When a robot's waist overruns, a fixed post on its base has to catch it.

1. Datum: the waist's axis and the post's seat on the base. The seat has two M8 threads 34 mm either side of the post's middle and two 8 mm dowels at 48 mm, all on a straight line that passes the axis at 126 mm.
2. A round buffer, 28 mm across, travels at 128 mm radius and hangs down to 46.5 mm above the seat.
3. The waist must swing at least 340° between contacts.
4. The buffer pushes with 9 kN, from either side.
5. The turning neck has a radius of 112.5 mm; the table above clears the seat by 62 mm.
6. The post carries a zero mark that can be read from outside.
7. 500 a year.

The swing sets the width. At 14 mm wide, contact comes 21 mm from the middle, which is 9.4° at 128 mm radius. That leaves 341° free.

A height of 60 mm overlaps the buffer by 13.5 mm and passes 2 mm under the table. Pushed at mid-overlap, the neck at 43 mm height bends with 9,000 × 10.25 = 92 N m. On 14 × 19.05 mm that is about 150 MPa, so S355 has more than twice the strength. Below the neck the post widens to 44 mm, because the moment grows.

The profile is milled from 19.05 mm plate, which leaves 4 mm to the neck. The 112 mm foot spreads the screws against tipping. Two close-fitting holes of 8.03 mm put the side load on the dowels and not on the screws. A drilled dot near the top of the outer face marks zero.

CAD program (CadQuery, mm):

```python
"""Stop post. Cut lying down: y is its height above the seat, z runs outward from J1, the waist's axis. z = 0 is the inner face, 116.475 from that axis."""

import math
import cadquery as cq

DOWEL_PLAY = 0.03  # an oversize reamer, in the piece that slides over the pins
CLEARANCE = {3: 3.4, 4: 4.5, 5: 5.5, 6: 6.6, 8: 9, 10: 11, 12: 13.5, 16: 17.5, 20: 22}


def both_sides(points):
    """A closed outline from the half that lies above its first axis."""
    return [*points, *((p[0], -p[1], *p[2:]) for p in reversed(points) if p[1])]


def upright(points):
    """The same outline with its two axes swapped."""
    return [(p[1], p[0], *p[2:]) for p in points]


POST_RADIUS = 126
POST_DEPTH = 19.05
POST_WIDTH = 14
POST_HEIGHT = 60
POST_FOOT = (112, 11)
POST_ROOT, POST_NECK = 44, 43  # the post widens from that height down
POST_SCREWS = [(POST_RADIUS, y) for y in (-34, 34)]
POST_DOWELS = [(POST_RADIUS, y) for y in (-48, 48)]
POST_DOWEL = (8, 20)
POST_RECESS, POST_RECESS_DEPTH = [(-8.5, 13, 6), (8.5, 13, 6), (0, 64, 2.6)], 2


def pad(points, start, end):
    """Extrudes a polygon from one level to another; a third number rounds its corner."""
    body = cq.Workplane("XY", origin=(0, 0, start)).polyline([p[:2] for p in points]).close().extrude(end - start)
    for p in points:
        if len(p) > 2:
            corner = cq.selectors.NearestToPointSelector((p[0], p[1], (start + end) / 2))
            body = body.edges("|Z").edges(corner).fillet(p[2])
    return body


ZERO_DOT = (2, 0.6)

half, foot = POST_FOOT[0] / 2, POST_FOOT[1]
post = pad(
    upright(both_sides([(0, half), (foot, half, 2), (foot, POST_ROOT / 2, 4), (POST_NECK, POST_WIDTH / 2, 8), (POST_HEIGHT, POST_WIDTH / 2, 3)])),
    0,
    POST_DEPTH,
)

seat = cq.Workplane("XZ", origin=(0, 0, POST_DEPTH / 2))
screws = seat.pushPoints([(y, 0) for _, y in POST_SCREWS]).circle(CLEARANCE[8] / 2).extrude(-foot)
dowels = seat.pushPoints([(y, 0) for _, y in POST_DOWELS]).circle((POST_DOWEL[0] + DOWEL_PLAY) / 2).extrude(-foot)
recess = pad(POST_RECESS, POST_DEPTH - POST_RECESS_DEPTH, POST_DEPTH)

dot_radius, dot_depth = ZERO_DOT[0] / 2, ZERO_DOT[1]
zero_mark = (
    cq.Workplane("XZ", origin=(0, POST_HEIGHT - 4, POST_DEPTH))
    .polyline([(0, 1), (dot_radius, 1), (dot_radius, -dot_depth), (0, -dot_depth - dot_radius / math.tan(math.radians(59)))])
    .close()
    .revolve(360, (0, 0), (0, 1))
)

result = post.cut(screws).cut(dowels).cut(recess).cut(zero_mark)
```
